A driverless tug rides at the front on two bought swivel casters. This part carries them, and steadies two brackets that hold the hinge of the sprung drive unit.

Datum: midway between the caster swivels, at their top plates, 215 mm above the floor.
- Casters at 200 mm left and right; four M10 bolts each, 105 mm apart across the tug and 80 mm along it, reached only from below.
- Up to 400 N on each caster.
- Chassis side walls of 4 mm steel, 573 mm apart inside.
- Brackets centred 52.6 mm left and right, 41 mm behind the datum. Each bears from below and sends a tab, 12 mm across by 30 mm along, up to a cross tube.
- Each bracket pushes up to 2.4 kN fore or aft, and either one up to 1 kN sideways.
- Cables pass 34 mm above the datum.
- Weldments may be a millimetre off. 120 a year.

One flat S235 plate, 573 × 130 × 10 mm, spans the chassis and is welded to both walls. Nobody can hold a nut above it, so the eight M10 holes are tapped in the plate, and 10 mm gives the thread one full diameter.

The casters' load asks for less. A 400 N caster sits 86.5 mm from the wall: 400 × 86.5 / 1,660 = 21 MPa across a bracket's slot, the weakest section.

Two slots of 12.4 × 30.4 mm locate the bracket tabs with 0.2 mm on each side, so the brackets need little fixturing. The 130 mm width leaves 8.8 mm of steel behind the slots.

The outline and slots are laser cut. The caster holes are drilled and tapped from a template once the chassis is welded, so weld shrinkage can't move the swivels apart.

The model, in CadQuery:

```python
"""Caster bed."""

import cadquery as cq

WIDTH = 590
BAND_T = 2
BAND_GAP = 2.5
TUB_T = 4
TUB_FRONT = BAND_T + BAND_GAP
TUB_X = WIDTH / 2 - TUB_FRONT
TUB_IN = TUB_X - TUB_T
FRONT_Y = 249
PLATE_T, THICK_T = 10, 12
CASTER_X = 200
CASTER_HOLES = (105, 80)
CASTER_BED_W = 130
BOGIE_Y = 545
ARM_L = 255
HINGE_Y = BOGIE_Y - ARM_L
HINGE_BUSH = (20, 23, 21.5, 30)
HINGE_SHIM = (28, 20, 3)
END_PLAY = 0.1
SHAFT_D = HINGE_BUSH[0]
SLEEVE_L = 84
HANGER_X = SLEEVE_L / 2 + (HINGE_BUSH[1] - SHAFT_D) / 2 + END_PLAY + HINGE_SHIM[2]
HANGER_TAB = 30
TAB_PLAY = 0.4


def grid(a, b):
    return [(i * a / 2, j * b / 2) for j in (-1, 1) for i in (-1, 1)]


bed = (
    cq.Workplane("XY")
    .box(2 * TUB_IN, CASTER_BED_W, PLATE_T, centered=(True, True, False))
    .faces(">Z")
    .workplane(origin=(0, 0, 0))
    .pushPoints([(s * CASTER_X + x, y) for s in (1, -1) for x, y in grid(*CASTER_HOLES)])
    .hole(10)
    # slots that locate the hangers
    .pushPoints([(s * (HANGER_X + THICK_T / 2), HINGE_Y - FRONT_Y) for s in (1, -1)])
    .rect(THICK_T + TAB_PLAY, HANGER_TAB + TAB_PLAY)
    .cutThruAll()
)

result = bed
```
